Holds one end of an action camera against the upright of a tilting bracket. Datum: tilt axis on the upright's face; +y up, +x aft.

- Upright: 21 mm wide, flat from y −15.7 to 22. Below, a 4 mm bend leads to a shelf at y −19.7. It has M3 threads at (±6.5, 0).
- On its face: four screw heads, 5.7 mm across and 1.65 high, at (±6, ±6), and a sensor, 14 × 10 × 5 mm thick, at (0, 14). The sensor's lead comes out of a hole on the axis.
- Camera: 75 g, its end 21 × 41 mm with rounded edges, centred at (0.8, 0.8) and standing on the shelf. Its end face is 8.5 mm from the upright, with a foam pad squeezed to 1 mm.

It sees 3 g landings. 250 a year.

Both faces need pockets, and 250 a year would not repay a mould, so it is sintered from PA12 powder. The load is small: 75 g at 3 g is 2.2 N.

- The first 5 mm is 21 mm wide and stays on the upright's flat part, clear of the bend. Beyond it the seat widens to 24 × 42.5 mm and reaches down to the shelf.
- The back has a recess for the sensor with 0.3 mm all round, a 3.5 mm channel for its lead, and four 6.5 mm pockets, 2 mm deep, for the screw heads.
- The floor is 7.5 mm from the upright, which leaves the pad its 1 mm. The rim goes on for 3.5 mm and so holds 2.5 mm of the camera, with 0.15 mm of play a side and walls of 1.35 mm.
- The two fixing screws are sunk 2 mm, so their heads stay below the pad. They clamp 5.5 mm of nylon.

The part in CadQuery (millimetres):

```python
"""Camera seat. About the pitch axis, z = 0 on the cradle; it covers the motor's screws, the inertial sensor and its lead."""

import cadquery as cq

M3_CLEAR = 3.4
HEAD_HOLE = 6.5
GIMBAL_HEIGHT = 21
GIMBAL_BELL_HOLES = [(x, y) for x in (-6, 6) for y in (-6, 6)]
BRACKET = 3
BEND_R = 4
GIMBAL_Z = 69
PITCH_X = 48
CAMERA_W = 59
CAMERA_D = 21
CAMERA_H = 41
CAMERA_X = -14
CAMERA_BACK, CAMERA_RISE = 0.8, 0.8  # off the pitch axis, to balance lens and shelf
CAMERA_Z = GIMBAL_Z + CAMERA_RISE
HOLDER_W, HOLDER_H, HOLDER_R, POCKET, POCKET_PLAY, POCKET_R = 24, 42.5, 3, 2.5, 0.15, 1.6
CAMERA_PAD_FITTED = 1
SEAT_SCREW, SEAT_GRIP, SEAT_NECK = 6.5, 5.5, 5
CRADLE_X = PITCH_X - GIMBAL_HEIGHT - BRACKET  # the cradle's inner face
SEAT_FLOOR = CRADLE_X - CAMERA_X - CAMERA_W / 2 - CAMERA_PAD_FITTED
SHELF_Z = CAMERA_Z - CAMERA_H / 2
CRADLE_TOP = 22
CRADLE_RISE = GIMBAL_Z - SHELF_Z - BEND_R
SENSOR, SENSOR_Z = (14, 10, 5), 14


def holder():
    """The camera's seat, from the shelf up."""
    height = SEAT_FLOOR - SEAT_NECK + CAMERA_PAD_FITTED + POCKET
    return (
        cq.Workplane("XY")
        .box(HOLDER_W, HOLDER_H, height, centered=(True, False, False))
        .edges("|Z and <Y").fillet(0.5)
        .edges("|Z and >Y").fillet(HOLDER_R)
    )


def camera_pocket():
    """Takes an end of the 21 x 41 action camera; open toward the shelf."""
    below = 2 * POCKET_R
    return (
        cq.Workplane("XY")
        .box(CAMERA_D + 2 * POCKET_PLAY, CAMERA_H + POCKET_PLAY + below, 2 * POCKET, centered=(True, False, False))
        .edges("|Z").fillet(POCKET_R)
        .translate((0, -below, 0))
    )


shelf_y, room = SHELF_Z - GIMBAL_Z, 0.6

sensor_pocket = (
    cq.Workplane("XY")
    .center(0, SENSOR_Z)
    .rect(SENSOR[0] + room, SENSOR[1] + room)
    .extrude(SENSOR[2] + room)
)
lead_slot = (
    cq.Workplane("XY")
    .center(0, SENSOR_Z / 2)
    .slot2D(SENSOR_Z + 3.5, 3.5, 90)
    .extrude(SENSOR[2] + room)
)
bell_screws = cq.Workplane("XY").pushPoints(GIMBAL_BELL_HOLES).circle(HEAD_HOLE / 2).extrude(2)

seat = (
    cq.Workplane("XY")
    .box(CAMERA_D, CRADLE_RISE + CRADLE_TOP, SEAT_NECK, centered=(True, False, False))
    .edges("|Z").fillet(BEND_R)
    .translate((0, -CRADLE_RISE, 0))
    .union(holder().translate((CAMERA_BACK, shelf_y, SEAT_NECK)))
    .cut(camera_pocket().translate((CAMERA_BACK, shelf_y, SEAT_FLOOR)))
    .cut(sensor_pocket.union(lead_slot))
    .cut(bell_screws)
    .copyWorkplane(cq.Workplane("XY", origin=(0, 0, SEAT_FLOOR)))
    .pushPoints([(way * SEAT_SCREW, 0) for way in (-1, 1)])
    .cboreHole(M3_CLEAR, HEAD_HOLE, SEAT_FLOOR - SEAT_GRIP)
)

result = seat
```
